A 54 kg robot drives over office carpet and door strips on two wheels; this is the tread of one.

Needs:
- Sits on an aluminium rim, 130 mm in diameter and 45 mm wide.
- The axle runs 80 mm above the floor.
- A fixed guard stands 23.5 mm inboard of the rim's middle.
- Carries 265 N at rest and 530 N over sills.
- Passes on up to 16 N m without creeping round the rim.
- Turns on the spot many times an hour.
- Dry, 10 to 35 °C.
- Quantity: 400 a year.

Grip and wear from turning on the spot point to natural rubber. The rim and the axle height leave a ring 15 mm thick, enough to soften a door strip.

It is pressed and vulcanised directly onto the hub, which lies in the mould as an insert. The bond then carries the torque without ribs: 16,000 / (18,400 × 65) = 0.013 MPa of shear over the rim.

The tread uses the rim's full 45 mm to spread the load, and keeps 1 mm from the guard. Both outer edges have a 4 mm chamfer, so they don't catch in the pile when the wheel scrubs sideways. That leaves 37 mm of flat tread. A plain tread opens easily from a two-part mould, which suits a few hundred a year.

The part in build123d (millimetres):

```python
"""Tyre."""

from build123d import *

WHEEL_D = 160
WHEEL_W = 45
RIM_D = 130


def turned(*corners):
    """Revolves corners (diameter, z) or (diameter, z, chamfer) about z."""
    with BuildSketch(Plane.XZ) as section:
        Polygon(*((d / 2, z) for d, z, *_ in corners), align=None)
        for d, z, *edge in corners:
            if edge:
                chamfer(section.vertices().sort_by_distance((d / 2, z))[0], edge[0])
    revolve(section.sketch, Axis.Z)


with BuildPart() as tyre:
    turned((RIM_D, -WHEEL_W / 2), (WHEEL_D, -WHEEL_W / 2, 4), (WHEEL_D, WHEEL_W / 2, 4), (RIM_D, WHEEL_W / 2))

result = tyre.part
```
